Please design the upright plate that ties the upper back of a fork frame together. Heights are from its lower edge, widths from the frame's centre. In front of it lies a 40 mm high box beam, flush with the lower edge. Three ribs, at 0 and ±267 mm, have tabs 12 mm thick and 10 mm high that stand up into the plate's lower edge. A 60 mm spear sleeve passes through, its axis 70 mm up. Two backrest uprights stand on the beam and need welding to the plate's front. End plates are 1,130 mm apart.

A rail stands up in front of the beam, so rain collects on the beam between rail and plate. A fork 505 mm out puts 4.4 kN down. A bale on the spear pushes the sleeve up in the plate with about 29 kN. Welders must not be able to fit it upside down. 2,000 a year.

All of this can be cut into one flat S355 plate, 1,130 × 120 × 6 mm, by laser. On edge it is a strong beam. At the outer rib, where 110 mm of height is left, 4.4 kN × 232 mm over 12,100 mm³ gives about 85 MPa, even if the plate carried the fork alone.

The sleeve's hole is 60.5 mm across, and its centre is raised 0.25 mm so that the sleeve still rests on the beam. Above it 19.5 mm of plate remains. The bale's push on the rim is 29 kN / (60 × 6 mm) = 81 MPa.

Three notches, 13 mm wide and 10 mm high, fit the ribs' tabs with 1 mm of play for rolled thickness. Turned over, the plate stands 10 mm high and plainly does not seat. Two 12 mm holes, centred on the beam's top face near the ends, drain the trough.

The model, in CadQuery:

```python
"""Cross member."""

import cadquery as cq

SPAN = 1130  # between the end plates
RAIL_BOTTOM = 76
RAIL_TOP = RAIL_BOTTOM + 407  # the rail's top edge, level with the sleeve's axis; UPPER_Z is the plate's lower edge
UPPER_Z = 413
UPPER_BEAM_H = 40
DRAIN_D = 12
DRAIN_X = 500
THIN = 6
CROSS_H = 120
RIB_T, RIB_PITCH = 12, 267
RIB_X = (-RIB_PITCH, 0, RIB_PITCH)
RIB_TAB_H, RIB_TAB_PLAY = 10, 1  # a tab on each rib enters a notch of the cross member, which so seats only one way up
MAIN_D = 60
MAIN_PLAY = 0.5

plate = (
    cq.Workplane("XY")
    .box(SPAN, CROSS_H, THIN, centered=(True, False, False))
    .faces(">Z")
    .workplane(origin=(0, 0, 0))
    .pushPoints([(0, RAIL_TOP - UPPER_Z + MAIN_PLAY / 2)])
    .hole(MAIN_D + MAIN_PLAY)
    .pushPoints([(-DRAIN_X, UPPER_BEAM_H), (DRAIN_X, UPPER_BEAM_H)])
    .hole(DRAIN_D)
    .pushPoints([(x, RIB_TAB_H / 2) for x in RIB_X])
    .rect(RIB_T + RIB_TAB_PLAY, RIB_TAB_H)
    .cutThruAll()
)

result = plate
```
